Shape the outer housing of a window robot, which people lift with one hand. Datum: robot centre, heights from the glass. It stands at 26 mm on a band 283 mm long, 133 mm wide at its round ends and 121 mm at the waist, with a 2.5 mm lip inside. Sockets 6.8 mm across receive it 57 mm up at (±101, ±48.5), (-12, 50) and (12, -50), each with a 2.9 mm thread-forming screw from below. A crowned panel, 260 x 105 mm, 68.6 mm at the waist and 2 mm thick, closes its top at up to 108.4 mm, with six screws up into its 6 mm bosses, which end 10.5 mm below its top face at (±88, ±45.5) and (0, ±28). A 16 mm wide spray nose passes through the -x end at the lower edge; its axis starts 39 mm up at x = -130.5 and tilts 20° toward the glass. Inside, a fan blows out up to 6 l/s of damp air that must escape at the sides. We make 60,000 a year, with at most two slides in the mould.

Grip and air outlet can share one feature. Each long side has a recess 130 mm long, with a nearly level floor 74.5 mm from the glass and about 20 mm deep at the waist, so fingers reach in from both sides. Its inner wall carries 15 slanted slots, 1.5 mm wide, that let the air out.

I mould it in ABS with 2 mm walls. The cavity and core open along the height, so each side's slots need a slide, and that uses both. Six posts reach down to the sockets with 0.8 mm of play, because the band already locates the shell. A rebate takes the panel flush, and wells in it receive the panel's screw bosses. The notch for the spray nose is open at the lower edge and flares downward, so the mould's halves can shut off along it without a third slide.

The model, in build123d:

```python
"""Shell."""

import functools
import math
from build123d import *

DISC_X = 75  # centre of the skirt's round ends, from the middle
PAD_R = 72.5
WALL = 2
INNER_WALL = 1.8
RIB = 1.3
DRAFT = 1
RIB_DRAFT = 0.6
WALL_FILLET = WALL / 2
PLAY = 0.2  # between mouldings
SIDES = (1, -1)  # the screws are point-symmetric
SKIRT = (DISC_X, 66.6, 60.5)
LEDGE = (DISC_X, 64.1, 61.1)
EDGE = (73.5, 61.2, 58.4)
PANEL = (77.5, 52.5, 34.3)
SEAM_Z = 26
EDGE_Z = 73.3
LEDGE_Z = 49.8
LEDGE_SLOPE = 0.8  # gained on each side a millimetre down
SHOULDER_BULGE = (0.42, 0.55)
RIM = 1  # flat left round the panel
PANEL_SEAT = 3
TOP_Z, HUMP_R, CROWN_FALL, CROWN_AXIS_Z, CROWN_SWEEP = 108.4, 110, 14, -350, 25
GRIP_Y, GRIP_R, GRIP_END_X, GRIP_CORNER = 38.2, 125, 65, 11
GRIP_FLOOR_Z, GRIP_FILLET, GRIP_DRAFT = 74.5, 8.5, 1.5
GRIP_COVE_L = 96
VENTS, VENT_PITCH, VENT_W, VENT_SLANT, VENT_FIRST_X, VENT_FOOT_Z, VENT_HEAD = 15, 7.1, 1.5, 56, -52.8, 86, 2.8
GRILLE_Z, GRILLE_SUNK = 84, 0.4  # the slotted part of each grip wall lies a step back
PILOT_D = 2.3
CLEAR_D = 3.2
BOSS_D = 6
SHELL_SCREWS = [(s * x, s * y) for s in SIDES for x, y in ((101, 48.5), (101, -48.5), (-12, 50))]
SHELL_BOSS_Z = 57
PANEL_SCREWS = [(s * x, s * y) for s in SIDES for x, y in ((88, 45.5), (88, -45.5), (0, 28))]
PANEL_BOSS_L = 10.5
BASE_Z = 19
NOSE_FLARE = 3.5  # the shell's mould shuts off along the sides of the nose's notch
NOZZLE_TILT = 20  # toward the glass
NOZZLE_Z = 39
OUTLET_X = -130.5
GUARD_T = 2.2
GUARD_NOSE_D = 16
GUARD_NOSE_X = -143


def tan(degrees):
    return math.tan(math.radians(degrees))


def turned(*profile):
    """A solid about Z from its half section (r, z)."""
    with BuildPart() as part:
        with BuildSketch(Plane.XZ):
            Polygon(*profile, align=None)
        revolve(axis=Axis.Z)
    return part.part


def pin(at, root, tip, d, draft=RIB_DRAFT, lead=0):
    """A drafted boss or core pin, d across at its tip; lead flares its root into a lead-in."""
    way, r = math.copysign(1, tip - root), d / 2 + abs(tip - root) * tan(draft)
    foot = [(r + lead, root), (r, root + way * lead)] if lead else [(r, root)]
    return Pos(*at) * turned((0, root), *foot, (d / 2, tip), (0, tip))


def pilot(at, mouth, floor):
    return pin(at, mouth, floor, PILOT_D - 0.1, lead=0.4)


def bore(at, z0, z1, d):
    return Pos(*at) * turned((0, z0), (d / 2, z0), (d / 2, z1), (0, z1))


def prism(outline, root, tip, draft=DRAFT):
    """An outline drawn from root to tip, narrowing by its draft."""
    with BuildPart() as part:
        with BuildSketch(Plane.XY.offset(root)):
            add(outline)
        extrude(amount=tip - root, dir=(0, 0, 1), taper=draft) if tip > root else extrude(amount=root - tip, dir=(0, 0, -1), taper=draft)
    return part.part


def oblong(at, length, width, corner=0, turn=0):
    with BuildSketch() as sketch:
        with Locations(Pos(*at) * Rot(0, 0, turn)):
            if corner >= width / 2:
                SlotOverall(length, width)
            elif corner:
                RectangleRounded(length, width, corner)
            else:
                Rectangle(length, width)
    return sketch.sketch


def rib(a, b, root, tip, thick=RIB):
    """A drafted rib from a to b, thick at its tip."""
    middle, turn = ((a[0] + b[0]) / 2, (a[1] + b[1]) / 2), math.degrees(math.atan2(b[1] - a[1], b[0] - a[0]))
    return prism(oblong(middle, math.dist(a, b), thick + 2 * abs(tip - root) * tan(RIB_DRAFT), turn=turn), root, tip, RIB_DRAFT)


def polar(r, degrees, about=(0, 0)):
    return about[0] + r * math.cos(math.radians(degrees)), about[1] + r * math.sin(math.radians(degrees))


def waist_radius(shape):
    centre, r, waist = shape
    return (centre ** 2 + waist ** 2 - r ** 2) / (2 * (r - waist))


def waisted(shape, grow=0):
    """Two round ends joined by two hollow arcs."""
    centre, r, waist = shape[0], shape[1] + grow, shape[2] + grow
    hollow = waist_radius((centre, r, waist))
    x, y = centre * hollow / (hollow + r), (waist + hollow) * r / (hollow + r)
    with BuildSketch() as sketch:
        with BuildLine():
            for s in SIDES:
                ThreePointArc((s * x, -s * y), (s * (centre + r), 0), (s * x, s * y))
                ThreePointArc((s * x, s * y), (0, s * waist), (-s * x, s * y))
        make_face()
    return sketch.sketch


def stations(shape, grow=0):
    """Points all round a waisted outline, at the same stations for every outline."""
    centre, r, waist = shape[0], shape[1] + grow, shape[2] + grow
    hollow = waist_radius((centre, r, waist))
    flank = lambda x: waist + hollow - math.sqrt(hollow ** 2 - x ** 2) if x < centre * hollow / (hollow + r) else math.sqrt(r ** 2 - (x - centre) ** 2)
    quarter = [polar(r, a, (centre, 0)) for a in range(0, 90, 15)] + [(centre * k / 6, flank(centre * k / 6)) for k in range(6, 0, -1)]
    half = [*quarter, (0, waist), *[(-x, y) for x, y in quarter[:0:-1]]]
    return half + [(-x, -y) for x, y in half]


def hoop(points, run=3):
    """A smooth closed curve through the points, in short lengths."""
    n = len(points)
    whole = Edge.make_spline([Vector(p) for p in points], periodic=True, parameters=list(range(n + 1))).geom_adaptor()
    way = lambda k: Vector(whole.DN(k % n, 1))
    return Wire([Edge.make_spline([Vector(points[(k + i) % n]) for i in range(run + 1)], [way(k), way(k + run)], parameters=list(range(run + 1)), scale=False) for k in range(0, n, run)])


def crown_z(x, y=0):
    """Height of the panel's top face: a round hump that runs out straight to both ends, crowned across."""
    hump = min(abs(x), HUMP_R * math.sin(math.radians(CROWN_FALL)))
    ridge = TOP_Z - HUMP_R + math.sqrt(HUMP_R ** 2 - hump ** 2) - (abs(x) - hump) * tan(CROWN_FALL)
    return CROWN_AXIS_Z + math.sqrt((ridge - CROWN_AXIS_Z) ** 2 - y ** 2)


@functools.cache
def under_crown(lift=0):
    """All that lies under the panel's top face, raised by lift."""
    hump, end, axis = HUMP_R * math.sin(math.radians(CROWN_FALL)), 2 * DISC_X + 30, Axis((0, 0, CROWN_AXIS_Z), (1, 0, 0))
    at = lambda x: (x, crown_z(x) + lift - CROWN_AXIS_Z)
    with BuildPart() as slab:
        with BuildSketch(Plane(axis.position, x_dir=(1, 0, 0), z_dir=(0, -1, tan(CROWN_SWEEP)))):
            with BuildLine():
                ThreePointArc(at(-hump), at(0), at(hump))
                Polyline(at(hump), at(end), (end, -60 - CROWN_AXIS_Z), (-end, -60 - CROWN_AXIS_Z), at(-end), at(-hump))
            make_face()
        revolve(axis=axis, revolution_arc=2 * CROWN_SWEEP)
    return slab.part


def crowned(outline, top, bottom):
    """A skin of that outline between two heights over the panel's top face."""
    with BuildPart() as part:
        add(prism(outline, SHELL_BOSS_Z, TOP_Z + 10, 0))
        add(under_crown(top), mode=Mode.INTERSECT)
        add(under_crown(bottom), mode=Mode.SUBTRACT)
    return part.part


@functools.cache
def shell_body(inset=0):
    """Skirt, ledge, leaning wall and shoulder, inset from the outside."""
    drop = 0.4 * inset
    level = lambda shape, grow, z: hoop([(x, y, z - drop) for x, y in stations(shape, grow - inset)])
    tiers = [level(LEDGE, 5 * LEDGE_SLOPE + 1, BASE_Z), level(LEDGE, 5 * LEDGE_SLOPE, LEDGE_Z - 5), level(LEDGE, 0, LEDGE_Z), level(EDGE, 0, EDGE_Z)]

    def shoulder(t):
        across, up = [2 * t * (1 - t) * b + t * t for b in SHOULDER_BULGE]
        return [(x0 + (x1 - x0) * across, y0 + (y1 - y0) * across, EDGE_Z - drop + (crown_z(x1, y1) - EDGE_Z) * up)
                for (x0, y0), (x1, y1) in zip(stations(EDGE, -inset), stations(PANEL, RIM - inset))]

    arch = [tiers[-1], *[hoop(shoulder(t)) for t in (0.4, 0.8, 1.15)]]
    lid = hoop([(x, y, TOP_Z + 12) for x, y, _ in shoulder(1.15)])
    faces = [Face(tiers[0]), *Shell.make_loft(tiers, ruled=True).faces(), *Shell.make_loft(arch).faces(), *Shell.make_loft([arch[-1], lid], ruled=True).faces(), Face(lid)]
    with BuildPart() as body:
        add(Solid(Shell(faces)).fix())
        add(prism(waisted(SKIRT, -inset + inset * tan(DRAFT)), SEAM_Z - inset, TOP_Z + 5), mode=Mode.INTERSECT)
        add(under_crown(-2 * inset), mode=Mode.INTERSECT)
        if inset:  # the corner under the panel's seat
            under_seat = lambda p: abs(crown_z(p.X, p.Y) - 2 * inset - p.Z) < 0.1
            fillet([edge for edge in body.edges().filter_by(GeomType.BSPLINE) if all(under_seat(edge @ t) for t in (0, 0.5, 1))], WALL_FILLET)
    return body.part


@functools.cache
def grip_scoop(grow=0):
    """The grip recess on the +Y side: a level floor that curves up into a hollow wall."""
    with BuildPart() as scoop:
        with BuildSketch(Plane.XY.offset(GRIP_FLOOR_Z - grow)) as plan:
            with Locations((0, GRIP_Y + GRIP_R)):
                Circle(GRIP_R + grow)
            Rectangle(2 * (GRIP_END_X + grow), 2 * (PAD_R + GRIP_CORNER + grow), mode=Mode.INTERSECT)
            fillet(plan.vertices().group_by(Axis.Y)[0], GRIP_CORNER + grow)
            fillet(plan.vertices().group_by(Axis.Y)[-1], GRIP_CORNER + grow)
        extrude(amount=TOP_Z + 5 - GRIP_FLOOR_Z, taper=-GRIP_DRAFT)
        fillet(scoop.faces().sort_by(Axis.Z)[0].edges(), GRIP_FILLET + grow)
    return scoop.part


@functools.cache
def grille_step():
    with BuildPart() as step:
        add(grip_scoop(GRILLE_SUNK))
        split(bisect_by=Plane.XY.offset(GRILLE_Z), keep=Keep.TOP)
    return step.part


def grip_wall_y(x):
    return GRIP_Y + GRIP_R - math.sqrt(GRIP_R ** 2 - x ** 2)


@functools.cache
def vent_blades():
    """The slots of the +Y recess, slanted."""
    with BuildPart() as blades:
        with BuildSketch(Plane.XZ.offset(-PANEL[2])):
            for k in range(VENTS):
                x0 = VENT_FIRST_X + k * VENT_PITCH  # where the slot's line crosses VENT_FOOT_Z
                line = [(x0 + h / 10 / tan(VENT_SLANT), VENT_FOOT_Z + h / 10) for h in range(250)]
                run = [(x, z) for x, z in line if VENT_FOOT_Z + x * x / 800 <= z <= crown_z(x, grip_wall_y(x)) - VENT_HEAD - VENT_W / 2]
                with Locations(((run[0][0] + run[-1][0]) / 2, (run[0][1] + run[-1][1]) / 2)):
                    SlotCenterToCenter(math.dist(run[0], run[-1]), VENT_W, rotation=VENT_SLANT)
        extrude(amount=-(EDGE[2] - PANEL[2]))
        add(grip_scoop(WALL + 0.4), mode=Mode.INTERSECT)
    return blades.part


def arch_outline(d, foot):
    """The sprayer's nose seen along its axis: round on top, flaring down to foot."""
    x, y = polar(d / 2, NOSE_FLARE)
    flare = (y + foot) * tan(NOSE_FLARE)
    with BuildSketch() as sketch:
        with BuildLine():
            ThreePointArc((x, y), (0, d / 2), (-x, y))
            Polyline((-x, y), (-x - flare, -foot), (x + flare, -foot), (x, y))
        make_face()
    return sketch.sketch


NOZZLE = Location(Plane((OUTLET_X, 0, NOZZLE_Z), x_dir=(0, -1, 0), z_dir=(-1, 0, -tan(NOZZLE_TILT))))
NOSE_L = OUTLET_X - GUARD_NOSE_X + GUARD_NOSE_D / 2  # along the nose's axis, to past the skirt


def panel_boss_z(at):
    return round(crown_z(*at) - PANEL_BOSS_L, 1)


def nose_notch():
    return NOZZLE * prism(arch_outline(GUARD_NOSE_D + 2 * PLAY, NOZZLE_Z - SEAM_Z + 1), GUARD_T, NOSE_L, 0)


@functools.cache
def shell_outside():
    with BuildPart() as outside:
        add(shell_body())
        add([grip_scoop(), mirror_y(grip_scoop())], mode=Mode.SUBTRACT)
        add([grille_step(), mirror_y(grille_step())], mode=Mode.SUBTRACT)
        add(crowned(waisted(PANEL, PLAY), 3, -WALL), mode=Mode.SUBTRACT)  # rebate for the panel
        add([pin(at, TOP_Z, panel_boss_z(at), BOSS_D + 2 * PLAY) for at in PANEL_SCREWS], mode=Mode.SUBTRACT)  # wells
        add([bore(at, panel_boss_z(at) - WALL - 0.5, panel_boss_z(at), CLEAR_D) for at in PANEL_SCREWS], mode=Mode.SUBTRACT)
        add([vent_blades(), mirror_y(vent_blades())], mode=Mode.SUBTRACT)
    return outside.part


def grip_cove():
    """The fillet under the +Y grip's level floor, where it meets the waist's wall."""
    hollow, lean = waist_radius(EDGE), (LEDGE[2] - EDGE[2]) / (EDGE_Z - LEDGE_Z)
    y, z, sweep_angle = EDGE[2] - WALL + 0.02, GRIP_FLOOR_Z - WALL + 0.02, math.degrees(GRIP_COVE_L / hollow)
    on_floor, on_wall = (y - WALL_FILLET, z), (y + WALL_FILLET * lean, z - WALL_FILLET)
    axis = Axis((0, EDGE[2] + hollow, 0), (0, 0, 1))
    with BuildPart() as cove:
        with BuildSketch(Plane.YZ):
            with BuildLine():
                RadiusArc(on_floor, on_wall, 1.2 * WALL_FILLET)
                Polyline(on_wall, (y + WALL / 4, z + WALL / 4), on_floor)
            make_face()
        revolve(axis=axis, revolution_arc=sweep_angle)
    return cove.part.rotate(axis, -sweep_angle / 2)


@functools.cache
def shell_room():
    """All that the shell encloses, up through the opening under the panel."""
    with BuildPart() as room:
        add(shell_body(WALL))
        add([grip_scoop(WALL), mirror_y(grip_scoop(WALL))], mode=Mode.SUBTRACT)
        add([grip_cove(), mirror_y(grip_cove())], mode=Mode.SUBTRACT)
        add(crowned(waisted(PANEL, -PANEL_SEAT), -1, -3 * WALL))
        add([pin(at, TOP_Z, panel_boss_z(at) - WALL, BOSS_D + 2 * INNER_WALL + 2 * PLAY) for at in PANEL_SCREWS], mode=Mode.SUBTRACT)
        for x, y in SHELL_SCREWS:
            way = math.degrees(math.atan2(y, x - max(-DISC_X, min(DISC_X, x))))
            add(pin((x, y), EDGE_Z + 12 if abs(x) > DISC_X else GRIP_FLOOR_Z, SHELL_BOSS_Z, BOSS_D), mode=Mode.SUBTRACT)
            add(rib((x, y), polar(11, way, (x, y)), EDGE_Z + 12 if abs(x) > DISC_X else GRIP_FLOOR_Z, SHELL_BOSS_Z + 3), mode=Mode.SUBTRACT)
        add([pilot(at, SHELL_BOSS_Z, GRIP_FLOOR_Z - WALL) for at in SHELL_SCREWS])
    return room.part


def mirror_y(part):
    return part.mirror(Plane.XZ)


with BuildPart() as shell:
    add(shell_outside())
    add(shell_room(), mode=Mode.SUBTRACT)
    add(nose_notch(), mode=Mode.SUBTRACT)

result = shell.part
```
